- This part holds an electric motor inside a watertight plastic box, and seals its shaft where it passes the wall into the pool.
- Datum: the motor's face; distances run toward the water.
- Two motors must fit the same part. Both have a 25 x 2 mm spigot and an 8 mm shaft. One has four M4 holes on a 35 mm circle, the other four on 45 mm.
- Seals: two lip seals, 8 x 16 x 7 mm, one behind the other.
- Wall: inner face at 5 mm, with a 25.2 mm hole that widens to 28.1 mm from 8 mm on. Its outer face is at 12 mm.
- An O-ring 25 x 2 mm and a lock nut M25 x 1.5, 5 mm thick, are given.
- Two keys in the box, about 47 mm apart, can take torque: 4 N m peak.
- Water at 3 m depth; the motor's heat should reach it.
- 60,000 a year.

One part has to seal, hold a motor square and carry off heat. Plastic would insulate the motor, so I use brass, hot-forged near to shape and nickel-plated. The neck is turned; then the motor face, recess and seal bore are cut in one chucking, so that they run true to each other.

- The 5 mm flange is 57 mm across, with two flats 46 mm apart that bear on the box's keys.
- It carries both hole patterns, turned 45° to each other. The countersinks face the wall inside the O-ring's seal, so every screw stays dry.
- The recess is 2.2 mm deep for the 2 mm spigot. The 16 mm bore ends at 16.3 mm, so the seals lie from 2.3 to 16.3 mm. The spigot stands 0.3 mm behind them and stops them creeping inward.
- The neck is smooth under the O-ring, which is squeezed to (28.1 - 25)/2 = 1.55 mm. The M25 thread starts at 11 mm, and the neck ends at 17.5 mm, just past the nut.

The model, in build123d:

```python
"""Seal carrier. Its origin is the motor's face. It has the holes for both motors, and all their screws stay in the dry."""

from math import cos, radians, sin, tan
from build123d import *

DRAFT = 0.7
CLEAR = 4.5
GEAR_PCD = 35
PUMP_PCD = 45
SPIGOT_D = 25
SEAL_D = 16
CARRIER_D, CARRIER_AF, CARRIER_T, CARRIER_L, CARRIER_DRAFT = 57, 46, 5, 17.5, 3
RECESS_L, SEAL_FLOOR, SHAFT_HOLE, COUNTERSINK, SEAL_LEAD, NECK_CHAMFER = 2.2, 16.3, 9, 9.2, (0.4, 1.1), 1
NECK_D = 25
X, Y, Z = Vector(1, 0, 0), Vector(0, 1, 0), Vector(0, 0, 1)
CUT = Mode.SUBTRACT
BOTH = (1, -1)


def lean(length, draft=DRAFT):
    return length * tan(radians(draft))


def polar(r, angle):
    return r * cos(radians(angle)), r * sin(radians(angle))


def quarters(x, y):
    return [(a * x, b * y) for a in BOTH for b in BOTH]


def post(at, way, d, length, draft=DRAFT):
    """A boss, or the pin that cores a hole: d across at its root, narrowing along way."""
    plane = Plane(at, z_dir=way)
    return Solid.make_cone(d / 2, d / 2 - lean(length, draft), length, plane) if draft else Solid.make_cylinder(d / 2, length, plane)


def outline(points, plane=Plane.XZ):
    with BuildSketch(plane) as sketch:
        Polygon(*points, align=None)
    return sketch.sketch


def pad(at, way, size, length, r=0, draft=DRAFT):
    """A drafted block or pocket, size wide at its root; its first size lies along x (along y if it points along x)."""
    plane = Plane(at, x_dir=Y if abs(Vector(way).X) > 0.5 else X, z_dir=way)
    wires = []
    for run in (0, length):
        less = lean(run, draft)
        wire = Wire.make_rect(size[0] - 2 * less, size[1] - 2 * less)
        wires.append(plane.offset(run) * (wire.fillet_2d(r - less, wire.vertices()) if r else wire))
    return Solid.make_loft(wires, ruled=True)


GEAR_SCREWS = [polar(GEAR_PCD / 2, 90 * k) for k in range(4)]
PUMP_SCREWS = quarters(*polar(PUMP_PCD / 2, 45))


def carrier_flange(z0, z1):
    """The forged flange between two heights: round, with two flats."""
    grow = -2 * lean(z0, CARRIER_DRAFT)
    return post((0, 0, z0), Z, CARRIER_D + grow, z1 - z0, CARRIER_DRAFT) & pad((0, 0, z0), Z, (CARRIER_AF + grow, 2 * CARRIER_D), z1 - z0, 0, CARRIER_DRAFT)


r, seal = NECK_D / 2, SEAL_D / 2
neck = [(0, CARRIER_T), (r, CARRIER_T), (r, CARRIER_L - NECK_CHAMFER), (r - NECK_CHAMFER, CARRIER_L), (0, CARRIER_L)]
bore = [(0, 0), (SPIGOT_D / 2 + 0.3, 0), (SPIGOT_D / 2, 0.3), (SPIGOT_D / 2, RECESS_L), (seal + SEAL_LEAD[0], RECESS_L), (seal, RECESS_L + SEAL_LEAD[1]),
        (seal, SEAL_FLOOR), (SHAFT_HOLE / 2, SEAL_FLOOR), (SHAFT_HOLE / 2, CARRIER_L), (0, CARRIER_L)]
with BuildPart() as carrier:
    add(carrier_flange(0, CARRIER_T))
    revolve(outline(neck), Axis.Z)
    revolve(outline(bore), Axis.Z, mode=CUT)
    with Locations([(x, y, CARRIER_T) for x, y in GEAR_SCREWS + PUMP_SCREWS]):
        add([post((0, 0, 0), -Z, CLEAR, CARRIER_T, 0), post((0, 0, 0), -Z, COUNTERSINK, (COUNTERSINK - CLEAR) / 2, 45)], mode=CUT)

result = carrier.part
```
